A prosthetic finger swings on a shouldered steel pin that crosses its root. The pin is screwed in from one side, and on the other side it needs a thread that stays in the finger for good.

The finger's cheek there is clear printed resin, about 3.7 mm thick, with a reamed 4.5 mm hole. Take the cheek's inner face as datum. The pin's 3.44 mm shoulder must tighten against your part at that face, so that the resin isn't clamped. Beyond the shoulder the pin has an M2.5 stud, 3.6 mm long, whose first 0.9 mm is relieved.

Your part must not turn while the pin is driven, and must not stand out of the cheek. In a hard grip up to 160 N acts across it. Make 160 a year.

Resin threads would strip and creep, so the thread is in a turned brass bush, bonded in the cheek and nickel plated.

It is 3.6 mm long, the length of the stud, and stays just inside the cheek. Its inner face is flat, with no countersink, so the pin's shoulder has a full ring round the M2.5 thread to tighten on.

The bush is turned to 4.27 mm. Knurling 0.1 mm deep raises the crests to 4.47 mm, so it still slips into the 4.5 mm hole by hand. A press fit would split or slowly stretch the resin; here the epoxy fills the knurl and keeps the nut from turning.

Across the cheek, 160 N on 4.27 × 3.6 mm is about 10 MPa. The outer edges have 0.3 mm chamfers, which lead it in.

The part in CadQuery (millimetres):

```python
"""Knuckle nut."""

import cadquery as cq

REAMED = 0.03  # on the diameter of a reamed seat
LEAD_IN = 0.3
KNUCKLE_CHEEK_HOLE = 4.5
KNUCKLE_HEAD_L = 3.6
KNUCKLE_HEAD_D = KNUCKLE_CHEEK_HOLE - REAMED
NUT_KNURL = 0.1  # pressed so deep, the knurl's crests rise as far, and still slip into the cheek
KNUCKLE_NUT_D = KNUCKLE_HEAD_D - 2 * NUT_KNURL
KNUCKLE_THREAD = 2.5


nut = (
    cq.Workplane("XY")
    .circle(KNUCKLE_NUT_D / 2)
    .extrude(KNUCKLE_HEAD_L)
    .faces("<Z or >Z")
    .edges()
    .chamfer(LEAD_IN)
    .cut(cq.Workplane("XY").circle(KNUCKLE_THREAD / 2).extrude(KNUCKLE_HEAD_L))
)

result = nut
```
